- Back plate of a welded bracket that takes the turning reaction of a gear motor at the head of a column.
- Datum: x from the column's middle, z up from the lower edge of the column's side cheek.
- Cheek: flat steel, 10 mm thick, x = −75 to 75 up to z = 55, above which its front edge slants forward, with M8 threads at x = −52 and 22, z = 18 and 56.
- A 15 mm shelf lies on top, its underside at z = 76, x = −95 to 45, and reaches 160 mm out from the cheek.
- A 10 mm rib, centred on x = −15, props the shelf from below and ends on this plate.
- The bracket must come off in one piece for service.
- Load: up to 1,350 N on the shelf, at x = 22 and 90 mm from the cheek, reversing with the lift.
- 40 a year, indoors.

The plate joins a shelf and a rib to a flat cheek, and needs no bend or machined face. Laser-cut S235, 15 mm thick, does it, and welds to both.

It measures 120 × 76 mm. The height brings its top edge right under the shelf. The width runs from the cheek's front edge at its foot to the shelf's rear edge, which puts the rib on the plate's middle and the screws 37 mm to either side, clear of the rib's welds.

Four drilled 9 mm holes take M8 screws into the cheek, so the bracket unscrews. The load tips it with 1,350 N × 90 mm = 121 N m. If the two screws in line with the load take it all, the upper one pulls about 2,000 N, which is light work for an M8. The plate is coated together with shelf and rib.

The model, in build123d:

```python
"""Motor mount, drawn lying down: x is the brief's x, y its z (up from the cheek's lower edge), and z runs out from the cheek's face."""

from build123d import *

CLEAR = {3: 3.4, 4: 4.5, 5: 5.5, 6: 6.6, 8: 9, 10: 11, 16: 18}  # clearance holes, to ISO 273 medium up to M10
COLUMN = 150
COLUMN_TOP = 2330
HALF = COLUMN / 2
CHEEK_Z = 2200
HEAD_T = 15
HEAD_TOP = COLUMN_TOP + HEAD_T
PILLOW_H = 36.5
SHAFT_Z = HEAD_TOP + PILLOW_H
GEAR_H = 82
SHELF_X = (-95, 45)
SHELF_T = 15
TORQUE_FITTED = 8.5
SHELF_TOP = SHAFT_Z - GEAR_H - TORQUE_FITTED
MOUNT_T = 15
MOUNT_H = SHELF_TOP - SHELF_T - CHEEK_Z
MOUNT_SCREWS = [(x, z) for x in (-52, 22) for z in (CHEEK_Z + 18, CHEEK_Z + 56)]
UP = (0, 0, 1)
HANGING = (Align.CENTER, Align.CENTER, Align.MAX)


def at(origin, z_dir=UP, x_dir=None):
    return Location(Plane(origin=origin, x_dir=x_dir, z_dir=z_dir))


def bore(points, way, d, depth):
    """Plain holes that start at points on the face which looks along way."""
    with Locations(*[at(p, way) for p in points]):
        Cylinder(d / 2, depth, align=HANGING, mode=Mode.SUBTRACT)


def on(z, points):
    return [(x, y, z) for x, y in points]


def slab(x, y, z, mode=Mode.ADD):
    """A box between two values on each axis."""
    with Locations((sum(x) / 2, sum(y) / 2, sum(z) / 2)):
        Box(abs(x[1] - x[0]), abs(y[1] - y[0]), abs(z[1] - z[0]), mode=mode)


MOUNT_HOLES = [(x, z - CHEEK_Z) for x, z in MOUNT_SCREWS]

with BuildPart() as plate:
    slab((-HALF, SHELF_X[1]), (0, MOUNT_H), (0, MOUNT_T))
    bore(on(MOUNT_T, MOUNT_HOLES), UP, CLEAR[8], MOUNT_T)

result = plate.part
```
